- Joins a torch lifter to the guides of a gantry's beam.
- Datum: plate's centre line, beam's mid-height. Sizes in mm.
- Behind: four guide blocks at x ±50, z ±68, each with four M5 threads, 36 along the beam by 32, 6 deep.
- In front: two upright rails, 20 wide, at x ±50, with M5 screws every 60 from z −133 to 167. Their carriages pass 4.6 above the plate.
- In front: three blocks, each held by two M6 screws from behind, x ±34, at z −190, 200 and 265.
- Behind: two 16 mm shafts at x ±54, z 144, with M8 threads in their ends, pulled back with 540 N together.
- In front: two limit sensors at x 82.5, each on two M3 screws, at z −135.25 and −123.25, and at z 165.25 and 177.25.
- In front: an earth tag on an M6 screw at x 70, z 230.
- Covers 184 apart inside, on M4 screws into the plate's edges, at z −170, 140 and 255 on each side.
- Moving mass 38 kg; drive peak 1,270 N.
- 40 a year.

Nearly everything on the lifter meets here, and the two sets of guides cross. The screws of the beam's blocks fall beside the upright rails, under the passing carriages. An M5 head is 5 high and the gap is 4.6, so these heads are counterbored 8.5 deep. That leaves 6.5 of plate, and an M5 × 12 screw then reaches 5.5 into the 6 mm threads.

The two drive shafts end right behind the upright rails. Their M8 screws are countersunk flush, and the rails lie over them. From behind, each shaft stands in a bored seat 7.5 deep, half of the 15 mm thickness.

The covers set the width at 184, and the outermost screw rows set the height at 480. Aluminium 6061 keeps the moving plate to about 3.5 kg. Between rails 136 apart it grows only 0.03 mm more than steel over 18 K. The outline is laser-cut; the bores and counterbores that matter are milled.

The part in build123d (millimetres):

```python
"""Carriage plate.

z = 0 is its lower edge, 200 below the beam's mid-height; y = 0 is its front face, and y runs back toward the beam.
"""

from functools import cache
from build123d import *

def both(size, middle=0):
    return [middle - size, middle + size]


def row(count, pitch, middle=0):
    return [middle + (k - (count - 1) / 2) * pitch for k in range(count)]


def grid(xs, ys, zs):
    return [(x, y, z) for x in xs for y in ys for z in zs]


UP, DOWN, RIGHT, LEFT, BACK, FRONT = (0, 0, 1), (0, 0, -1), (1, 0, 0), (-1, 0, 0), (0, 1, 0), (0, -1, 0)
LOW = (Align.CENTER, Align.CENTER, Align.MIN)
PITCH = {3: 0.5, 4: 0.7, 5: 0.8, 6: 1, 8: 1.25, 10: 1.5, 12: 1.75, 16: 2}
CLEAR = {3: 3.4, 4: 4.5, 5: 5.5, 6: 6.6, 8: 9, 10: 11, 12: 13.5}
SUNK_HEAD = 2.24  # ISO 10642, times the thread
EARTH_STUD = 6
LIFT_STROKE = 250
DRIVE_Z = 38
GUIDE_Y = 54
GUIDE_D = 16
SPIGOT_SEAT = 7.5
SPIGOT_SCREW = 8
COUNTERBORE = 9.5  # M5
BEAM_H = 200
BEAM_TOP = 1370
BEAM_Z = BEAM_TOP - BEAM_H / 2
STRIP_T = 6
STRIP_Z = 68
GUIDE_PITCH = 60
BLOCK_H = 30
BLOCK_STEEL = 50.5
BLOCK_SCREWS = grid(both(18), both(16), [BLOCK_H])
CARRIAGE_EARTH = (70, 430)
LIFTER_W = 184
LIFTER_LOW = 1070
PLATE_T, PLATE_H, CROSS_BLOCK_X, CROSS_BLOCK_SINK = 15, 480, 50, 8.5
LIFT_GUIDE_X = 50
LIFT_GUIDE_Z = 205
LIFT_GUIDE_HOLES = row(6, GUIDE_PITCH, 12)
MOUNT_T = 20
MOUNT_SCREWS = both(34)
TOP_BLOCK_Z = 390
MOTOR_PLATE_T = 16
MOTOR_Z = 473
SENSOR_SCREWS = both(6, 6)
SENSOR_HEAD = -10
LIFT_SENSOR_X = 82.5
LIFT_SENSOR_Z = both((LIFT_STROKE + BLOCK_STEEL) / 2, LIFT_GUIDE_Z - SENSOR_HEAD)  # at each end of the stroke an upright rail's carriage covers a sensor's head
LIFTER_SCREWS = [30, 340, 455]


def at(x=0, y=0, z=0, way=UP):
    """A place whose z axis points along way; where that is level, its y axis points up."""
    side = RIGHT if way in (UP, DOWN) else Vector(UP).cross(Vector(way))
    return Plane((x, y, z), side, way).location


def each(spots, way=UP, on=Location()):
    return [on * at(*spot, way) for spot in spots]


def boss(spots, way, d, length, mode=Mode.ADD):
    with Locations(*each(spots, way)):
        Cylinder(d / 2, length, align=LOW, mode=mode)


def drill(spots, way, d, depth):
    boss(spots, way, d, depth, Mode.SUBTRACT)


def tap_blind(spots, way, d, depth):
    """A thread that ends in the metal, with its core hole three pitches deeper."""
    drill(spots, way, d, depth)
    drill(spots, way, round(d - PITCH[d], 1), depth + 3 * PITCH[d])


def countersink(spots, way, d, depth):
    drill(spots, way, CLEAR[d], depth)
    with Locations(*each(spots, way)):
        Cone(SUNK_HEAD * d / 2, CLEAR[d] / 2, (SUNK_HEAD * d - CLEAR[d]) / 2, align=LOW, mode=Mode.SUBTRACT)


def outline(points, plane=Plane.XY, radius=0):
    with BuildSketch(plane) as shape:
        Polygon(*points, align=None)
        if radius:
            fillet(shape.vertices(), radius)
    return shape.sketch


def rounded(xs, ys, radius, plane=Plane.XY):
    return outline([(xs[0], ys[0]), (xs[1], ys[0]), (xs[1], ys[1]), (xs[0], ys[1])], plane, radius)


CROSS_BLOCKS = grid(both(CROSS_BLOCK_X), [0], both(STRIP_Z, BEAM_Z - LIFTER_LOW))
CROSS_BLOCK_SPOTS = [(x + along_rail, 0, z + across) for x, _, z in CROSS_BLOCKS for along_rail, across, _ in BLOCK_SCREWS]
LIFT_GUIDE_SPOTS = grid(both(LIFT_GUIDE_X), [0], [LIFT_GUIDE_Z + z for z in LIFT_GUIDE_HOLES])
MOUNT_SPOTS = grid(MOUNT_SCREWS, [PLATE_T], [MOUNT_T / 2, TOP_BLOCK_Z + MOUNT_T / 2, MOTOR_Z - MOTOR_PLATE_T / 2])
LIFT_SENSOR_SPOTS = [(LIFT_SENSOR_X, 0, z + hole) for z in LIFT_SENSOR_Z for hole in SENSOR_SCREWS]
CARRIAGE_SEATS = grid(both(GUIDE_Y), [PLATE_T], [BEAM_TOP + STRIP_T + DRIVE_Z - LIFTER_LOW])


@cache
def make_carriage_plate():
    with BuildPart() as piece:
        extrude(rounded(both(LIFTER_W / 2), (0, PLATE_H), 3, Plane.XZ), PLATE_T, dir=BACK)
        drill(CROSS_BLOCK_SPOTS, BACK, CLEAR[5], PLATE_T)
        drill(CROSS_BLOCK_SPOTS, BACK, COUNTERBORE, CROSS_BLOCK_SINK)
        drill(LIFT_GUIDE_SPOTS, BACK, 5, PLATE_T)
        drill(LIFT_SENSOR_SPOTS, BACK, 3, PLATE_T)
        drill([(CARRIAGE_EARTH[0], 0, CARRIAGE_EARTH[1])], BACK, EARTH_STUD, PLATE_T)
        drill(MOUNT_SPOTS, FRONT, CLEAR[6], PLATE_T)
        drill(CARRIAGE_SEATS, FRONT, GUIDE_D, SPIGOT_SEAT)
        countersink([(x, 0, z) for x, _, z in CARRIAGE_SEATS], BACK, SPIGOT_SCREW, PLATE_T)
        for x, way in zip(both(LIFTER_W / 2), (RIGHT, LEFT)):
            tap_blind(grid([x], [PLATE_T / 2], LIFTER_SCREWS), way, 4, 10)
    return piece.part


result = make_carriage_plate()
```
